Close the back of a small two-stroke's crankcase. Distances run rearward from the cylinder axis, heights from the shaft's.
- Case: rear face at 16.7, bore 25 mm, four M2.5 threads on a 21 mm square. The gasket is 0.3 thick.
- The crankpin ends at 2.9 and the rod's rear face is at 2.7. The pin has no stop of its own for the rod; the piston's bosses, 6.2 mm apart, leave the rod's 5.4 mm small end 0.4 mm of play each way.
- At the bottom of its stroke the 18 mm piston comes down to height 12.5.
- A bulkhead stands at 26; the screw heads are 2.5 high.

The crankcase pumps the fresh charge, so spare volume behind the crank costs power. The cover sees oily methanol and mild pressure. 4,000 a year.

Spare volume is the main enemy, so a 24.95 mm boss runs 13.4 mm into the case and displaces about 6.5 cc, more than the engine's own 4 cc. Its face at 3.3 mm clears the crankpin by 0.4 mm and, 0.6 mm behind the rod, backs up the piston's bosses in keeping it on the pin.

The full round would pass the piston's skirt with only 0.03 mm. A flat across the top opens that to at least 0.7 mm.

The cover is die-cast in A380. The boss is hollow from behind, with a 2.2 mm floor and walls of about 3 mm, which casts soundly and saves weight without adding crankcase volume. Boss and flange are turned in one chucking, so the boss enters squarely. The flange is 3.4 mm thick and ends at 20.4; with screw heads the cover reaches 22.9, clear of the bulkhead.

The model, in CadQuery:

```python
"""Rear cover. z runs rearward from the cylinder axis, y up from the shaft's."""

import cadquery as cq

REAR_X = 16.7
CHAMBER_D = 25
CASE_R = 15
COVER_SCREWS, COVER_EAR = 21, 13.3
SCREW_HOLE = 2.7
COVER_GASKET = 0.3
COVER_X, COVER_BACK, COVER_END, COVER_FLAT = REAR_X + COVER_GASKET, 20.4, 3.3, (11.8, 10)
COVER_BOSS = [(0, COVER_END), (CHAMBER_D - 1.2, COVER_END), (CHAMBER_D - 0.05, COVER_END + 0.6), (CHAMBER_D - 0.05, COVER_X), (0, COVER_X)]
COVER_HOLLOW = [(0, 5.5), (18.6, 5.5), (20, COVER_BACK), (0, COVER_BACK)]
COVER_HOLES = [(a * COVER_SCREWS / 2, b * COVER_SCREWS / 2) for a, b in ((1, 1), (-1, 1), (-1, -1), (1, -1))]


def turned(profile):
    """A solid turned about z from (diameter, z)."""
    return (
        cq.Workplane("XZ")
        .polyline([(d / 2, z) for d, z in profile])
        .close()
        .revolve(360, (0, 0), (0, 1))
    )


def cover_outline():
    return (
        cq.Sketch()
        .rect(2 * COVER_EAR, 2 * COVER_EAR)
        .vertices()
        .fillet(2.8)
        .reset()
        .circle(CASE_R - 0.2)
        .clean()
    )


def cover_flat():
    """Clears the piston at the bottom of its stroke."""
    high, end = COVER_FLAT
    return (
        cq.Workplane("YZ")
        .polyline([(high - 0.2, COVER_END - 2), (high, end), (CASE_R, end + 1), (CASE_R, COVER_END - 2)])
        .close()
        .extrude(8, both=True)
    )


def cover_flange():
    return (
        cq.Workplane("XY", origin=(0, 0, COVER_X))
        .placeSketch(cover_outline())
        .extrude(COVER_BACK - COVER_X, taper=1.5)
    )


hollow = turned(COVER_HOLLOW).faces("<Z").edges().fillet(1.5)
holes = cq.Workplane("XY").pushPoints(COVER_HOLES).circle(SCREW_HOLE / 2).extrude(COVER_BACK)

result = (
    cover_flange()
    .union(turned(COVER_BOSS))
    .cut(hollow)
    .cut(cover_flat())
    .cut(holes)
)
```
